Please design the pinion on the servo motor that rolls a robot's wrist.

Depths are from the motor's flange. The shaft is 22 across and ends at 50, with an M8 thread in its end. Its collar, 30 across, ends at 7, and a 6 × 6 × 32 key is centred at 29. The pinion drives a wheel of 80 teeth, module 2.5, 20°, whose teeth lie between 46 and 61. The axes are 135 mm apart. The housing's pocket has a radius of 43 and a floor at 64.

The motor gives 9.5 N m, 24 at peak, and turns at up to 2,450 rpm in both directions, in grease. A reducer of 36.75 follows the wheel, so a little play between the teeth does no harm. Yearly need: 1,000.

Module and centre distance settle the teeth: 2 × 135 / 2.5 − 80 = 28. They are 17 wide, 1 mm more than the wheel's at each side.

The wheel lies partly beyond the shaft's end, so the pinion reaches 12 mm past it. A recess of 32 in its face takes a washer and the M8 screw. The head stays inside, and the pinion ends at 62, 2 mm above the pocket's floor. A hub of 42 runs back to the shaft's collar, against which the screw pulls it.

The peak tooth force is 24 / 0.035 = 686 N. That is modest, but it reverses constantly, so the pinion is 16MnCr5: turned from bar, broached, hobbed and case-hardened. Only the bore is ground afterwards. The flanks stay as hobbed, with 0.15 mm of backlash for distortion. With as much on the wheel, the wrist sees 0.3 / 100 / 36.75 rad, under 0.01°.

CAD program (CadQuery, mm):

```python
"""R pinion."""

import math
import cadquery as cq

KEY = {5: (5, 3), 6: (6, 3.5), 8: (7, 4), 10: (8, 5)}  # DIN 6885 by width: height, depth in the shaft
SIDES = (-1, 1)  # near, far


def polar(r, angle):
    return r * math.cos(math.radians(angle)), r * math.sin(math.radians(angle))


PRESSURE, BACKLASH = 20, 0.15


def half_tooth(module, teeth, r, pressure=PRESSURE, backlash=BACKLASH):
    """Half the angle that an involute tooth takes at radius r."""
    angle = math.radians(pressure)
    roll = math.acos(min(1, module * teeth / 2 * math.cos(angle) / r))
    return (math.pi / 2 - backlash / module) / teeth + math.tan(angle) - angle - math.tan(roll) + roll


def flanks(module, teeth, root, top, steps):
    """Points on each flank between two radii, counter-clockwise."""
    radii = [root + (top - root) * k / steps for k in range(steps + 1)]
    halves = [(r, math.degrees(half_tooth(module, teeth, r))) for r in radii]
    return [[polar(r, 360 * k / teeth + way * half) for r, half in halves[::-way]] for k in range(teeth) for way in SIDES]


def tooth_spaces(module, teeth, z0, z1):
    """The ring that the hob takes away."""
    root, top = module * (teeth / 2 - 1.25), module * (teeth + 2) / 2 + 0.3
    lines = flanks(module, teeth, root, top, 4)
    ring = cq.Workplane("XY", origin=(0, 0, z0)).circle(top + 1).moveTo(*lines[0][0])
    for points, following in zip(lines, lines[1:] + lines[:1]):
        ring = ring.spline(points[1:], includeCurrent=True).lineTo(*following[0])
    return ring.close().extrude(z1 - z0)


module, teeth, z0, z1 = 2.5, 28, -62, -45
shaft, key_width = 22, 6
hub, recess = 42, 32
edge = 0.5

# A pinion lies as its motor does: against the shaft's collar, its washer 0.5 beyond the shaft's end.
back, seat = -7, -50 - 0.5
tip_r, hub_r, recess_r, bore_r = module * (teeth + 2) / 2, hub / 2, recess / 2, shaft / 2

# Half section (r, z); every outer corner has a lead-in.
section = [
    (tip_r - edge, z0),
    (tip_r, z0 + edge),
    (tip_r, z1 - edge),
    (tip_r - edge, z1),
    (hub_r, z1),
    (hub_r, back - edge),
    (hub_r - edge, back),
    (bore_r + edge, back),
    (bore_r, back - edge),
    (bore_r, seat + edge),
    (bore_r + edge, seat),
    (recess_r, seat),
    (recess_r, z0 + edge),
    (recess_r + edge, z0),
]
blank = cq.Workplane("XZ").polyline(section).close().revolve(360, (0, 0, 0), (0, 1, 0))

# The keyway in the hub.
height, depth = KEY[key_width]
slot = cq.Workplane("XY", origin=(0, 0, z0 - 1)).box(
    bore_r - depth + height + 0.3, key_width, back - z0 + 2, centered=(False, True, False)
)

result = blank.cut(tooth_spaces(module, teeth, z0, z1)).cut(slot)
```
